A sheet pack lifter has two legs that hang from carriages inside a girder. This part is the track on which the carriages' lower pads slide.

1. It lies on a 100 mm wide square rail tube. The tube ends at an end plate 30 mm thick, whose window sill is level with the tube's top. The plates' outer faces are 1,200 mm from the girder's middle. The track is welded to the tube and to both sills.
2. Bronze pads, 100 mm long and 50 mm wide, run along one line, 34 mm from the tube's inner side. They travel from 12 to 1,198 mm either side of the middle.
3. One pad presses with up to 42 kN.
4. The running face must be 8 to 15 mm above the tube.
5. No grease is allowed, as painted goods pass below.
6. The girder is welded and may be a few millimetres out of true; the carriages have 1 mm of play.
7. 24 a year.

The pads reach to 2 mm from the end plate's outer face, so the strip runs the full 2,400 mm, through both windows. One length then serves both carriages.

Bright flat bar in S355 is already smooth and straight enough to slide on, and needs only sawing. A machined rail would have to be milled after welding, on a bed over 2 m long. A separate strip can be set straight against a gauge once the girder has taken its shape. Where the tube then lies low, steel shims must fill the gap before the strip is welded, or the pads would bend it there.

It is 60 mm wide, 5 mm more than the pad on each side, and 10 mm thick. Under 42 kN the pad bears with about 10 MPa, which the steel doesn't notice. There are no holes, since a screw head or a hole edge would scrape the bronze. The face stays bare because paint would wear off into the pads.

CAD program (OpenSCAD, mm):

```openscad
// Slide strip.

$fn = 96;

BEAM_END = 1200;
STRIP_W = 60;
STRIP_T = 10;

translate([-BEAM_END, -STRIP_W / 2, 0])
    cube([2 * BEAM_END, STRIP_W, STRIP_T]);
```
